End shield of a motor: bearing inside, brake and wiring outside. Zero is the steel shell's end face, plus outward; x and y start at the shaft.

- Shell: 85 mm bore, 22 deep; sealed, bare contact for earth.
- Windings in the shell: 47.4 to 78 across, up to −7.75; a thermal switch on them reaches −3.75.
- Bearing 32 × 9: −4.9 to 4.1; wave washer behind it to 5.7.
- M4 tie bolts from the far end: x, y ±34.7, tips at 7.8.
- Brake, 46 across: face at 8.7, three M3 screws on radius 20, entering 7; 0.5 N m. The 6 mm shaft passes through.
- Pillars, M4 studs 8 long: (−23, 21), (0, −31.5), seats at 10.7.
- Earth screws M4: (±29.5, −19), seats at 10.7.
- Cover: gasket 83.2 to 89.4 across, seated at 5.7; M4 screws at (±37, 0), seats at 16.9.
- Grommet: 10 mm hole in a 1.5 mm wall at (−12, 29).

8,000 a year, outdoors.

So many seats and bosses on one disc make this a die casting, in A380. Spigot and bearing seat are then turned in one chucking, which keeps the rotor central in the stator.

The spigot is 84.96 mm, with a groove for an O-ring of 1.5 mm cord. Beside it a bare land, 0.7 mm high, meets the shell for the earth.

The bearing hangs inward in a boss 39.8 mm across. That leaves a 3 mm web outside it, flat for the brake. Three bosses behind the web give the M3 screws 8 mm of thread. The flange is 5 mm thick and 93 mm round, drawn out into four ears where the tie bolts screw in.

Outside, a step 83 mm across locates the gasket. Two posts rise to the cover's screws, and 2 mm bosses lift the pillars and earth screws. Round the grommet's hole the web is sunk to 1.5 mm.

The part in CadQuery (millimetres):

```python
"""Brake shield. z = 0 is the flange's inner face, 0.7 outside the shell's end face, which is the brief's zero; the bearing hangs inside, brake and cap stand outside."""

import math
import cadquery as cq

PLAY = 0.04
COARSE = {3: 0.5, 4: 0.7, 5: 0.8, 8: 1.25}  # thread pitches
RING_GROOVE_W = 2
RING_GROOVE_DEPTH = 1.15
WALL = 3
FLANGE_D = 93
FLANGE_T = 5
TIE_XY = 34.7
EAR_R = 4
LAND_D = 91
LAND_H = 0.7
SHELL_MOUTH_D = 85
REGISTER_L = 6.2
REGISTER_GROOVE_Z = 2.6
REGISTER_D, REGISTER_GROOVE_D = SHELL_MOUTH_D - PLAY, SHELL_MOUTH_D - 2 * RING_GROOVE_DEPTH
BEARING_D = 32
BEARING_BOSS_D = 39
BRAKE_BOSS_L = 6.5
WEB_T = 3
CAP_SPIGOT_D = 83
STUB_D = 6
BRAKE_SCREW_R = 20
BRAKE_THREAD = 8
STANDOFFS = [(-23, 21), (0, -31.5)]
BOSS_H = 2
EARTHS = [(-29.5, -19), (29.5, -19)]
LEADS_AT, LEADS_D, LEADS_WALL = (-12, 29), 10, 1.5  # for the grommet
CAP_LEDGE = 11.5
CAP_SCREW_X = 37
CAP_WALL = 2.3
CAP_GASKET_GAP = 2
POST_THREAD = 9
POST_TOP = FLANGE_T + CAP_GASKET_GAP + CAP_LEDGE - CAP_WALL


def polar(r, degrees):
    return r * math.cos(math.radians(degrees)), r * math.sin(math.radians(degrees))


def slope(degrees):
    return math.tan(math.radians(degrees))


def corners(x, y):
    return [(x, y), (-x, y), (-x, -y), (x, -y)]


TIES = corners(TIE_XY, TIE_XY)
BRAKE_SCREWS = [polar(BRAKE_SCREW_R, 120 * i) for i in range(3)]
CAP_SCREWS = [(CAP_SCREW_X, 0), (-CAP_SCREW_X, 0)]


def turned(*points):
    """A solid through (radius, z) points, revolved about z."""
    return cq.Workplane("XZ").polyline(points).close().revolve(360, (0, 0, 0), (0, 1, 0))


def discs(d, places=((0, 0),), z=0):
    """Circles on the level z, for bosses and holes."""
    return cq.Workplane("XY", origin=(0, 0, z)).pushPoints(places).circle(d / 2)


def tapped(d, depth, places, z=0, way=1):
    """Blind threads of that depth, with the drilled hole beyond them."""
    core, end = d / 2 - COARSE[d] / 2, depth + 2 * COARSE[d]
    hole = turned((0, 0), (d / 2, 0), (d / 2, way * depth), (core, way * depth), (core, way * end), (0, way * (end + core / slope(70)))).val()
    return cq.Workplane("XY", origin=(0, 0, z)).pushPoints(places).eachpoint(lambda loc: hole.moved(loc), True)


def shield_flange():
    """A round flange, drawn out into four ears for the tie bolts."""
    reach = math.hypot(TIE_XY, TIE_XY)
    tangent = math.degrees(math.acos((FLANGE_D / 2 - EAR_R) / reach))
    outline = cq.Workplane("XY").moveTo(*polar(FLANGE_D / 2, 45 - tangent))
    for i, (x, y) in enumerate(TIES):
        a = 45 + 90 * i
        low, tip, high = [(x + dx, y + dy) for dx, dy in (polar(EAR_R, a + side * tangent) for side in (-1, 0, 1))]
        outline = (
            outline.lineTo(*low)
            .threePointArc(tip, high)
            .lineTo(*polar(FLANGE_D / 2, a + tangent))
            .threePointArc(polar(FLANGE_D / 2, a + 45), polar(FLANGE_D / 2, a + 90 - tangent))
        )
    return outline.close()


def register(way):
    """The shell bears, metal on metal, on a bare land, and is centred by a spigot with an O-ring."""
    land, r, groove, low, high = LAND_D / 2, REGISTER_D / 2, REGISTER_GROOVE_D / 2, REGISTER_GROOVE_Z, REGISTER_GROOVE_Z + RING_GROOVE_W
    points = [(0, 0), (land, 0), (land, LAND_H), (r, LAND_H), (r, low), (groove, low), (groove, high), (r, high), (r, REGISTER_L - 0.5), (r - 0.5, REGISTER_L), (0, REGISTER_L)]
    return turned(*[(x, way * z) for x, z in points])


inside, top, spigot = REGISTER_D / 2 - WALL, FLANGE_T + WEB_T, CAP_SPIGOT_D / 2
bearing_boss = discs(BEARING_BOSS_D + 0.8, z=FLANGE_T).extrude(-FLANGE_T - BRAKE_BOSS_L, taper=2)

room = (
    turned((0, -BRAKE_BOSS_L), (inside + 0.1, -BRAKE_BOSS_L), (inside - 0.5, FLANGE_T), (0, FLANGE_T))
    .cut(bearing_boss)
    .faces(">Z").edges().fillet(1)
    .cut(discs(7.2, BRAKE_SCREWS, FLANGE_T).extrude(-9, taper=3))
    .cut(discs(9, STANDOFFS + CAP_SCREWS + EARTHS, FLANGE_T).extrude(-3, taper=3))
)

shield = (
    shield_flange().extrude(FLANGE_T, taper=3)
    .faces(">Z").edges().fillet(1.2)
    .union(turned((0, FLANGE_T), (spigot, FLANGE_T), (spigot - 0.2, top), (0, top)))
    .union(register(-1))
    .union(bearing_boss)
    .cut(room)
    .union(discs(8.4, CAP_SCREWS, top).extrude(POST_TOP - top, taper=2))
    .union(discs(9, STANDOFFS + EARTHS, top).extrude(BOSS_H, taper=3))
    .cut(discs(BEARING_D, z=FLANGE_T).extrude(-FLANGE_T - BRAKE_BOSS_L))
    .cut(discs(STUB_D + 6, z=FLANGE_T).extrude(WEB_T, taper=3))
    .cut(discs(LEADS_D, [LEADS_AT], FLANGE_T).extrude(WEB_T))
    .cut(discs(LEADS_D + 5, [LEADS_AT], top).extrude(LEADS_WALL - WEB_T, taper=3))
    .cut(discs(4, TIES).extrude(FLANGE_T))
    .cut(discs(4, STANDOFFS + EARTHS, 1).extrude(POST_TOP))
    .cut(tapped(4, POST_THREAD, CAP_SCREWS, POST_TOP, -1))
    .cut(tapped(3, BRAKE_THREAD, BRAKE_SCREWS, top, -1))
)

result = shield
```
